A double-acting air cylinder drives a gripper's two levers through this piston and its rod. Datum: the face that meets the cylinder's cap, z toward the levers.

- Bore 32 mm, rod hole 14 mm, stroke 12.8 mm, up to 0.7 MPa: 563 N push, 455 N pull. Up to 180 N sideways if one lever is blocked.
- It carries a seal 32 x 24 x 3, a split magnet ring 30 x 24 x 3 and a stop ring 22 x 13 x 1.5 against the head, whose far face stops at z 12.7.
- A 4 x 13.8 mm needle roller crosses the rod at z 39.8. Two lever forks, 10.4 mm deep and together 6.6 mm thick, hold it side by side and tilt 17.7 degrees each way. The lever slot in the cylinder's body, 14.2 mm wide, keeps the roller from sliding out.
- Air enters from the side at z 0.7 when fully in and at z 8.9 when fully out; neither inlet may be shut off.
- The rod enters a seal whose free lip is 13.5 mm.
- Greased for life. 2,000 a year.

Everything but the rod's end is round about one axis, so head, grooves and rod are turned in one chucking from 6061-T6. The end is then cross-reamed and slotted. Hard anodising gives the running surface.

The head is 31.85 mm across. A boss 14 mm wide and 0.7 mm high meets the cap and keeps an air gap in front of the inlet. From the magnet onward the head drops to 30 mm, so the other inlet can breathe past it.

The rod is 13.9 mm. A 7.4 mm slot gives the forks 0.4 mm on each side, and its floor, 8.2 mm below the roller, clears their tilted edges. The slotted end is 13.2 mm, so its edges pass the seal's free lip untouched; a 20 degree cone below the slot then spreads the lip.

The two cheeks beside the roller hole keep about 22 mm2: 455/22 = 21 MPa in the pull.

The model, in OpenSCAD:

```openscad
// Piston. Origin: the face of the stop boss.

$fn = 96;

EPS = 0.01;
EDGE = 0.3;  // broken edges
MOUTH = 0.3;  // chamfer at a tapped or reamed hole
BORE_D = 32;
LEAD_ANGLE = 30;  // of the chamfer at the rod's tip, from the axis
RAMP = 0.35;  // the gentler cone below the rod's slot
RAMP_ANGLE = 20;
ROD_HOLE_D = 14;
STROKE = 12.8;
RECESS_DEPTH = 4;
CLIP_T = 1.5;
RAMP_L = RAMP / tan(RAMP_ANGLE);
CAP_T = 4.8;
CAP_Z = RECESS_DEPTH + CLIP_T;
PISTON_D = BORE_D - 0.15;
ROD_D = ROD_HOLE_D - 0.1;
BOSS_D = 14;
BOSS_H = 0.7;
LAND = 1.5;
HEAD_TOP = 11.2;
SEAL_GROOVE_D = 24;
SEAL_GROOVE_W = 3.2;
MAGNET_D = 30;
MAGNET_BORE = 24;
MAGNET_GROOVE_W = 3.2;
NECK_D = 13;
BUMPER_T = 1.5;
ROD_SLOT_W = 7.4;
ROD_SLOT_DEPTH = 12.2;
ROD_LEAD = 0.5;
ROD_END_D = ROD_D - 2 * RAMP;  // the slotted end passes the rod seal's free lip without touching it
ROLLER_HOLE_D = 4.05;  // a slip fit, 0.025 once anodised; the walls of the lever slot keep the roller in
ROLLER_FROM_END = 4;
SEAL_GROOVE_Z = BOSS_H + LAND;
MAGNET_Z = SEAL_GROOVE_Z + SEAL_GROOVE_W + LAND;
PISTON_Z = CAP_Z + CAP_T + STROKE;
SHAFT_Z = 56.5;
ROLLER_Z = SHAFT_Z + STROKE / 2;
ROLLER_H = ROLLER_Z - PISTON_Z;
PISTON_L = ROLLER_H + ROLLER_FROM_END;

// The length of a seal's lead-in that rises by step on the radius.
function lead_length(step) = step / tan(LEAD_ANGLE);

// The countersink that chamfers a hole which runs in along +Z.
module mouth(d, size = MOUTH) {
    cylinder(h = d / 2 + size, r1 = d / 2 + size, r2 = 0);
}

// Radius and height from the stop boss to the rod's end, without the grooves.
module piston_outline() {
    head = PISTON_D / 2;
    rod = ROD_D / 2;
    end = ROD_END_D / 2;
    floor_z = PISTON_L - ROD_SLOT_DEPTH;
    polygon([
        [0, 0],
        [BOSS_D / 2, 0],
        [BOSS_D / 2, BOSS_H],
        [head - EDGE, BOSS_H],
        [head, BOSS_H + EDGE],
        [head, MAGNET_Z],
        [MAGNET_D / 2, MAGNET_Z],
        [MAGNET_D / 2, HEAD_TOP - EDGE],
        [MAGNET_D / 2 - EDGE, HEAD_TOP],
        [rod, HEAD_TOP],
        [rod, floor_z - RAMP_L],
        [end, floor_z],
        [end, PISTON_L - lead_length(ROD_LEAD)],
        [end - ROD_LEAD, PISTON_L],
        [0, PISTON_L]
    ]);
}

// Height, width and floor diameter of each groove.
PISTON_GROOVES = [
    [SEAL_GROOVE_Z, SEAL_GROOVE_W, SEAL_GROOVE_D],  // seal
    [MAGNET_Z, MAGNET_GROOVE_W, MAGNET_BORE],  // magnet
    [HEAD_TOP, BUMPER_T, NECK_D]  // bumper
];

module piston() {
    difference() {
        rotate_extrude()
            difference() {
                piston_outline();
                for (g = PISTON_GROOVES)
                    translate([g[2] / 2, g[0]])
                        square([(BORE_D - g[2]) / 2, g[1]]);
            }

        // slot for both forks
        translate([-BORE_D / 2, -ROD_SLOT_W / 2, PISTON_L - ROD_SLOT_DEPTH])
            cube([BORE_D, ROD_SLOT_W, ROD_SLOT_DEPTH + EPS]);

        // roller hole, chamfered on one side
        translate([0, 0, ROLLER_H])
            rotate([90, 0, 0])
                cylinder(h = BORE_D, d = ROLLER_HOLE_D, center = true);
        translate([0, -ROD_D / 2, ROLLER_H])
            rotate([-90, 0, 0])
                mouth(ROLLER_HOLE_D, MOUTH + RAMP);
    }
}

piston();
```
